- Joins the lower ends of the two rails of a lift mast's middle stage, which slides up and down inside an outer stage.
- Datum: the lift ram's axis, midway between the rails.
- Rails: channels standing on this part, 150 mm deep, from 60 mm behind the datum to 90 mm ahead. Their outer faces are 594 mm apart, and nothing may stick out beyond them.
- Ram: a fixed barrel of 75 mm diameter, past which this part travels 1,750 mm. Hoses run down behind it, within 30 mm of the middle, and leave toward the rear.
- Near the top of the outer stage, a plate holds the ram and the ends of the lift chains. It is 97 mm round about the ram and widens to 128 mm toward the rear. At assembly the middle stage is lowered past it from above.
- Sideways braking pushes the rails' lower ends toward each other with about 6.5 kN.
- A proximity switch, with its face 121 mm ahead of the datum, must detect the part at 3 mm when the stage is down.
- One per truck, 150 a year.

The ram stands exactly where a simple crossbar would go, so the tie has to pass round it. As hoses come down behind the ram, I leave the rear open and run the steel round the front.

It is a 594 × 178 mm plate with a notch in its rear edge: 103 mm round at the ram, which leaves 14 mm all round the barrel, and widening to 134 mm at the back. So it passes the plate that holds the ram with 3 mm on each side, and the hoses have ample room.

A strip of 66.5 mm remains ahead of the ram. It lies about 70 mm off the rails' middle, so a side push also bends it: 6,500 × 70 / (30 × 66.5² / 6) = 21 MPa, plus 3 MPa direct. The 30 mm thickness is there for stiffness when the rails rack.

The front edge runs 28 mm past the rails and so comes within 3 mm of the switch. Plate this thick is flame-cut S355, and the rails are welded on top.

The part in CadQuery (millimetres):

```python
"""Middle foot. X points ahead and Z up; the ram's axis stands at x = -210, y = 0, and z = 0 is the middle of the thickness."""

import cadquery as cq

RAIL_DEPTH = 150
RAIL_FLANGE = 50
RAIL_GAP = 3
MAST_X = -195
MAST_HALF = 350
MAST_REAR = MAST_X - RAIL_DEPTH / 2
MIDDLE_Y = MAST_HALF - (RAIL_FLANGE + RAIL_GAP)
MIDDLE_FOOT_T = 30
FOOT_FRONT = -92
BAND_X = (-343, -215)
TONGUE_HALF = 64
RAM_X = -210
RAM_D = 75


def tongue(grow):
    """The outer stage's hold on the ram and the chains, or the notch that lets it pass."""
    half = TONGUE_HALF + grow
    ram = cq.Workplane("XY").center(RAM_X, 0).circle(RAM_D / 2 + 11 + grow).extrude(MIDDLE_FOOT_T / 2, both=True)
    band = (
        cq.Workplane("XY")
        .polyline([(BAND_X[0], -half), (-245, -half), (RAM_X, -44 - grow), (RAM_X, 44 + grow), (-245, half), (BAND_X[0], half)])
        .close()
        .extrude(MIDDLE_FOOT_T / 2, both=True)
    )
    return ram.union(band)


result = (
    cq.Workplane("XY")
    .box(FOOT_FRONT - MAST_REAR, 2 * MIDDLE_Y, MIDDLE_FOOT_T)
    .translate(((MAST_REAR + FOOT_FRONT) / 2, 0, 0))
    .edges("|Z")
    .fillet(4)
    .cut(tongue(3))
)
```
